The clear dome at our underwater robot's bow will be driven into walls. Six guards stand round it in radial planes, and this is one of them; 120 a year.

Sizes are radius from the hull axis and distance ahead of the shell's front edge. The dome is a half sphere of 71 mm radius centred 18 ahead, held by a ring of 89 mm radius that ends 25 ahead. The camera inside must keep an open view through the middle.

Each guard lies flat on a radial frame plate that spans radii 107 to 169 and ends near the front edge. The plate has M4 threads at radius 121, 22 behind the edge, and at radius 155, 9 and 35 behind it. At two of the six places a lamp bracket shares the outer pair.

Allow for a sideways knock of 100 N at the tip. The guards must unscrew so that the dome can be changed. Sea water, and bare hands.

A guard that lies in a radial plane shows the camera only its edge, so a flat plate is right and no fold is needed. It is laser-cut from 3.42 mm 5052-H32, tumbled to take off the sharp edges, and powder coated.

The horn curves inward as it goes forward and reaches 139 mm ahead. The dome's crown is at 18 + 71 = 89, so a flat wall stops 50 mm short of it. The tip ends 47 mm from the axis and leaves the middle open. The inner edge bows round the dome with about 33 mm of air, enough for the guard to bend without touching.

The sideways knock decides the root. At the first screw, 9 mm behind the edge, the bending stress is 100 × 148 / 113 = 131 MPa; this alloy yields near 190.

The root runs back to 44 mm behind the edge, past all three screws. These stand in a triangle, so the horn can't pivot. Holes are 4.5 mm.

The model, in build123d:

```python
"""Horn."""

import math
from build123d import *

SKIN = 1.52
PLATE = 3.42
WEB, WEB_BEND_R = 2.66, 3.5  # the frame plates, on which the horns lie
TUNNEL_OFFSET = 160
COWL_R = 72
SIDE = TUNNEL_OFFSET / 2 + COWL_R  # centre line to the cowls' flats
PLATE_ANGLE = 30  # from the middle of a side
FOOT_OVERHANG = 10
HORN_BACK = [(139, 88), (72, 136)]  # radius, forward
HORN_TIP = [(50, 133), (47, 120)]
HORN_THROAT = (87, 75)
HORN_ROOT, HORN_SCREW = -44, (121, -22)  # the horns unscrew to let the dome out
CLEAR = {2: 2.4, 2.5: 2.9, 3: 3.4, 4: 4.5, 5: 5.5, 6: 6.6, 10: 10.2}  # clearance holes by screw size
HULL_FRONT, HULL_REAR = 12, -345  # the flanges' outer faces
FLANGE_FLAT = 89
FLANGE_HEAD = 20
FOOT_Z = [HULL_FRONT - FLANGE_HEAD / 2, HULL_REAR + FLANGE_HEAD / 2]
LAMP_R = 155
LAMP_Z = 19
BRACKET_HOLES = (-28, -54)
CUT = Mode.SUBTRACT
COS = math.cos(math.radians(PLATE_ANGLE))
FOOT_Y, LIP_Y = FLANGE_FLAT + WEB / 2, SIDE - SKIN - WEB / 2
BEND_SETBACK = (WEB_BEND_R + WEB / 2) * math.tan(math.radians(45 - PLATE_ANGLE / 2))
WEB_INNER, WEB_OUTER = FOOT_Y / COS + BEND_SETBACK, LIP_Y / COS - BEND_SETBACK
FOOT_FRONT = FOOT_Z[0] + FOOT_OVERHANG
HORN_HOLES = [HORN_SCREW] + [(LAMP_R, LAMP_Z + z) for z in BRACKET_HOLES]

with BuildPart() as piece:
    with BuildSketch():
        with BuildLine():
            Polyline((WEB_INNER, FOOT_FRONT), (WEB_INNER, HORN_ROOT), (WEB_OUTER, HORN_ROOT), (WEB_OUTER, 0))
            ThreePointArc((WEB_OUTER, 0), *HORN_BACK)
            ThreePointArc(HORN_BACK[-1], *HORN_TIP)
            ThreePointArc(HORN_TIP[-1], HORN_THROAT, (WEB_INNER, FOOT_FRONT))
        make_face()
        with Locations(*HORN_HOLES):
            Circle(CLEAR[4] / 2, mode=CUT)
    extrude(amount=PLATE)

result = piece.part
```
